Fingers that reach in through a service window of a motor's fan housing must not touch the turning blades. This guard stops them.
- It closes the front of a round duct, 206 mm inside and 209 mm outside, and is joined to the duct's edge.
- Behind it, measured from that edge, are a fan hub 74 mm across at 8 mm and the blades at 17 mm.
- In front, an encoder cap stands 20 mm from the edge.
- A 12 mm test finger must not pass; a push of 50 N on any one bar must not bend it for good.
- All the motor's cooling air flows through, so it should block as little as possible.
- Coolant mist in the air. Quantity: 400 a year.

The openings are slots 8 mm wide, well under the 12 mm finger, in seven rings with 2 mm bars between them. Twelve spokes, 3 mm wide, carry the bars. The middle stays solid to a radius of 34 mm, since the fan's hub blocks the air there anyway.

About 21,900 mm² is open, three quarters of the ring between hub and duct.

The longest bar spans about 46 mm. Taken as a beam fixed at both ends, 50 N gives 50 × 46 / 8 = 290 N mm; on a section of 2 × 2.28 mm that is about 170 MPa, half the yield of S355. One flat laser-cut sheet makes bars, spokes and rim together. The rim is 209 mm across, flush with the duct for welding.

The part in build123d (millimetres):

```python
"""Fan grille."""

from build123d import *

SHEET_T, HEAVY_T = 1.52, 2.28
FAN_RING_D = 206
GRILLE_R, GRILLE_SLOT, GRILLE_WEB, GRILLE_RINGS, GRILLE_SPOKES, GRILLE_SPOKE_W = 102, 8, 2, 7, 12, 3


def fan_grille_section():
    """It keeps a finger that comes through the side window from the blades."""
    with BuildSketch(mode=Mode.PRIVATE) as slots:
        for k in range(GRILLE_RINGS):
            outside = GRILLE_R - k * (GRILLE_SLOT + GRILLE_WEB)
            Circle(outside)
            Circle(outside - GRILLE_SLOT, mode=Mode.SUBTRACT)
        with PolarLocations(GRILLE_R, GRILLE_SPOKES):
            Rectangle(2 * GRILLE_R, GRILLE_SPOKE_W, mode=Mode.SUBTRACT)
    with BuildSketch() as sketch:
        Circle(FAN_RING_D / 2 + SHEET_T)
        add(slots.sketch, mode=Mode.SUBTRACT)
    return sketch.sketch


with BuildPart() as grille:
    extrude(fan_grille_section(), HEAVY_T)

result = grille.part
```
